Design the seat that joins a bought castor to the end of a robot's front axle beam. The beam is an upright steel plate, 19 mm thick; its level lower edge runs from 64 mm inboard to 25 mm outboard of the castor's swivel axis, and can be set at whatever height the seat needs. The castor's top plate is 80 mm along the robot by 100 mm across, 6 mm thick, with four 9 mm holes on 60 by 80 mm. It carries 362 kg at worst, with the wheels trailing 20 mm to any side. Screws can only be driven from below. 1000 a year.

A flat plate welded under the beam's edge does this. I cut it by laser from 12.7 mm S355, 80 × 104 with corners of radius 8, so it backs the castor's whole top plate and stands 2 past it at each end.

The screws come from below, so the pad is the nut: four M8 threads on 60 × 80. An M8 × 16 screw through the castor's 6 mm plate leaves 10 of thread in the 12.7. The threads are tapped after welding, so heat can't spoil them. Each hole's edge is 16 from the beam's side, which leaves room for the weld.

Most of the load goes straight up into the beam. The trail adds 3.55 kN × 20 mm = 71 N m, which bends the pad beside the beam. The beam backs 77 of the pad's 104: 77 × 12.7² / 6 = 2070 mm³, or 34 MPa.

CAD program (build123d, mm):

```python
"""Beam pad."""

from build123d import *

PLATE_13 = 12.7


def grid(w, h, centre=(0, 0)):
    return [(centre[0] + i * w / 2, centre[1] + j * h / 2) for i in (-1, 1) for j in (-1, 1)]


CASTOR_HOLES = grid(60, 80)
PAD_W, PAD_L = 80, 104
ON_Z = (Align.CENTER, Align.CENTER, Align.MIN)
CUT = Mode.SUBTRACT


def bore(d, spots=((0, 0),), z0=-500, z1=500, plane=Plane.XY):
    """Round holes at the spots of a plane, from z0 to z1 along its normal."""
    with Locations(*[plane.location * Pos(x, y, z0) for x, y in spots]):
        Cylinder(d / 2, z1 - z0, align=ON_Z, mode=CUT)


def outline(points, r=0, plane=Plane.XY, grow=0):
    """A polygon with rounded corners; a third number in a point is that corner's own radius."""
    turn = sum(a[0] * b[1] - b[0] * a[1] for a, b in zip(points, [*points[1:], points[0]]))
    with BuildSketch(mode=Mode.PRIVATE) as sketch:
        Polygon(*[p[:2] for p in (points if turn > 0 else points[::-1])], align=None)
        for p in points:
            if radius := p[2] if len(p) > 2 else r:
                fillet(sketch.vertices().sort_by_distance((*p[:2], 0))[0], radius)
        if grow:
            offset(amount=grow)
    return plane * sketch.sketch


def rounded(w, h, r, centre=(0, 0), plane=Plane.XY):
    x, y = centre
    return outline([(x - w / 2, y - h / 2), (x + w / 2, y - h / 2), (x + w / 2, y + h / 2), (x - w / 2, y + h / 2)], r, plane)


with BuildPart() as pad:
    extrude(rounded(PAD_W, PAD_L, 8), PLATE_13)
    bore(8, CASTOR_HOLES)

result = pad.part
```
